In a curtain robot, an 89 g battery pack lies in an open bay directly behind the circuit board. This part keeps the pack in the bay. Its datum is the front cell's axis, at half the pack's length.

- Pack: round front, 18.8 mm across its wrap, 68.2 mm long. A squeezed foam pad behind pushes it forward.
- Bay: two upright walls, inner faces 9.9 mm either side of the axis, 1 mm thick. They are ABS, stand about 40 mm deep on the housing's rear wall and can spring outwards.
- Each wall has two windows, centred 17 mm above and below the datum, 8.4 mm high, from 6.05 to 8.65 mm in front of the axis.
- Board: its back is 10.8 mm in front of the axis and must carry no load, even when the parcel drops 1 m.
- Fitted by hand from the front, and removable for a new battery.
- 100,000 a year.

Only 1.4 mm lies between the wrapped cell and the board, so the cover is a 1 mm plate there and, at rest, lies 0.35 mm clear of the board. Its two sides reach back beside the cell, where the round shape leaves room.

The cover is moulded in polyarylamide with 50% glass. Its sides are too short to flex at the barbs, so the bay's walls spring out by 0.5 mm as it goes in, and must be spread again to free it. Four barbs, each 8 mm long, snap into the bay's windows and stand 0.5 mm past the walls' inner faces. Their locking faces all lie in the parting plane, so the mould needs no side action.

Two lengthwise saddles bear on the cell's shoulders, 5.7 mm either side of its axis. They pass the pad's push, and a drop's shock, into the barbs and the bay. The ends stay open. The cover is 19.4 mm wide, with 0.2 mm play at each wall. How the barbs hold in a drop is still to be tested.

In ABS the plate would be too limp for that drop. If the parcel's padding stops it within 10 mm, as a spring does, the pack's push peaks at 200 times its weight, 175 N. The plate, held at the barbs and loaded 4.4 mm inside them, would then bow by up to 1.4 mm and strike the board, 0.35 mm away. Hence the glass-filled polyarylamide, gated along one long side so that the fibres lie across the plate: at about 18 GPa, against 2.3 GPa for ABS, the bow is 0.2 mm. Polycarbonate with 30% glass, at about 8 GPa, would still bow by 0.4 mm. The mould must be hardened against the glass, and run at about 130 °C for this plastic.

CAD program (CadQuery, mm):

```python
"""Battery cover. Snaps into the ribs of the bay and presses the pack on its pad, so that the board carries none of it, and shields the cell from the board.

Drawn about the front cell's axis. Polyarylamide with 50% glass, gated along one long side: in ABS the plate would strike the board in a drop."""

import cadquery as cq

DRAFT = 0.6  # degrees, the least on deep moulded walls
BAY_X = 9.9
SNAP_BARB = 0.5
CELL_D = 18.4
WRAP = 0.2
PACK_L = 68.2
LID_T, LID_PLAY, LID_LEG, SADDLE_X = 1, 0.2, 4.6, 5.7  # the battery cover
LID_FACE = -CELL_D / 2 - WRAP - 0.05 - LID_T  # from the front cell's axis
LID_SNAP_Z, LID_SNAP_W, LID_SNAP_Y, LID_SNAP_L = 17, 8, LID_FACE + 1.8, 2.4  # its four barbs
BOTH = (1, -1)

half, end, under = BAY_X - LID_PLAY, PACK_L / 2, LID_FACE + LID_T

plate = (
    cq.Workplane("ZX", origin=(0, LID_FACE, 0))
    .rect(2 * end, 2 * half)
    .extrude(LID_SNAP_Y - LID_FACE)
)
legs = (
    cq.Workplane("ZX", origin=(0, LID_SNAP_Y, 0))
    .rect(2 * end, 2 * half)
    .extrude(LID_FACE + LID_LEG - LID_SNAP_Y, taper=DRAFT)
)

# two saddles bear on the cell's shoulders
inner, outer, wall = SADDLE_X - LID_T / 2, SADDLE_X + LID_T / 2, half - LID_T - 0.1
hollow = (
    cq.Workplane("XZ", origin=(0, LID_FACE + LID_LEG, 0))
    .rect(2 * inner, 2 * end + 2)
    .pushPoints([(side * (outer + wall) / 2, 0) for side in BOTH])
    .rect(wall - outer, 2 * end + 2)
    .extrude(LID_FACE + LID_LEG - under, taper=DRAFT)
)
cell = cq.Workplane("XY", origin=(0, 0, -end)).circle(CELL_D / 2 + WRAP).extrude(2 * end)

part = plate.union(legs).cut(hollow).cut(cell)

root, tip = half - 0.3, BAY_X + SNAP_BARB
for side in BOTH:
    for way in BOTH:
        barb = (
            cq.Workplane("XY", origin=(0, LID_SNAP_Y, way * LID_SNAP_Z))
            .polyline([(side * x, y) for x, y in ((root, 0), (tip, 0), (tip, 0.5), (root, LID_SNAP_L))])
            .close()
            .extrude(LID_SNAP_W / 2, both=True)
        )
        part = part.union(barb)

result = part
```
